A small roller conveyor stands on four legs. This brace ties a left leg to a right one, low down and again at mid-height, at both ends of the conveyor.

Datum: the left leg's inner face and the middle of its slot.

- Legs: 40 mm square aluminium profile, inner faces 500 mm apart. An 8 mm slot with 4.5 mm lips faces the brace, and a 7 mm hole through the leg lets a key in along the brace's axis. A plastic strip, snapped into the leg's outer slot last of all, covers that hole.
- The upper braces also carry corner brackets underneath, held by M6 slot nuts 24 mm from each leg.
- Plastic strips close slots in two sides.
- Racking load: 20 N m at each end.
- It must come apart with hand tools.
- Four a conveyor, 200 a year.

The brace is cut from the same 40 mm slotted extrusion as the legs, in 6063-T6. Its slots take the bracket's nuts and the cover strips anywhere, so no hole has to be drilled for them.

Each end is tapped M8, 20 mm deep, in the core hole that the extrusion already has. A screw in each end hooks its head behind the lips of the leg's slot, and is tightened through the hole in the leg. It can be loosened the same way, once the strip over the hole has been prised out. With 5 kN in the screw and 20 mm from the axis to the edge, the joint tips only at about 100 N m, five times the racking load.

That leaves two operations, sawing to 500 mm and tapping both ends. A welded steel frame would be stiffer, but it couldn't be taken down in the classroom.

The model, in FreeCAD:

```python
"""Cross brace."""

import FreeCAD as App
import Part
from FreeCAD import Vector

BAR, SLOT, LIP, SLOT_DEEP, CORE_HOLE = 40, 8, 4.5, 12.2, 6.8
BED_WIDE = 540
Z = Vector(0, 0, 1)


def tap(at, way, m, depth):
    """The thread of a tapped hole; its core drill runs inside the wider core hole of the bar."""
    return Part.makeCylinder(m / 2, depth, at, -way)


def bar_section(length):
    """The extruded section: slots all round, a core hole behind each, hollow corners."""
    half = [(SLOT / 2, 0), (SLOT / 2, LIP), (10, LIP), (10, 7.7), (5.5, SLOT_DEEP)]
    slot = [(-u, v) for u, v in half] + half[::-1]
    points = []
    for turn in (0, 90, 180, 270):
        side = [(-BAR / 2, 0)] + slot
        points += [App.Rotation(Z, turn).multVec(Vector(u, v - BAR / 2, 0)) for u, v in side]
    bar = Part.Face(Part.makePolygon(points + points[:1])).extrude(Z * length)

    # rounded outer corners
    rims = [e for e in bar.Edges
            if abs(e.CenterOfMass.z - length / 2) < 0.01
            and abs(abs(e.CenterOfMass.x) - BAR / 2) < 0.01
            and abs(abs(e.CenterOfMass.y) - BAR / 2) < 0.01]
    bar = bar.makeFillet(3, rims)

    holes = [Part.makeCylinder(CORE_HOLE / 2, length)]
    for s in (-1, 1):
        for t in (-1, 1):
            holes.append(Part.makeBox(5, 5, length, Vector(15 * s - 2.5, t * (BAR / 2 - 5) - 2.5, 0)))
    return bar.cut(holes)


CROSS_LONG = BED_WIDE - BAR
length = CROSS_LONG

rail = bar_section(length)
rail = rail.cut(tap(Vector(0, 0, 0), -Z, 8, 20))
rail = rail.cut(tap(Vector(0, 0, length), Z, 8, 20))

result = rail
Part.show(result)
```
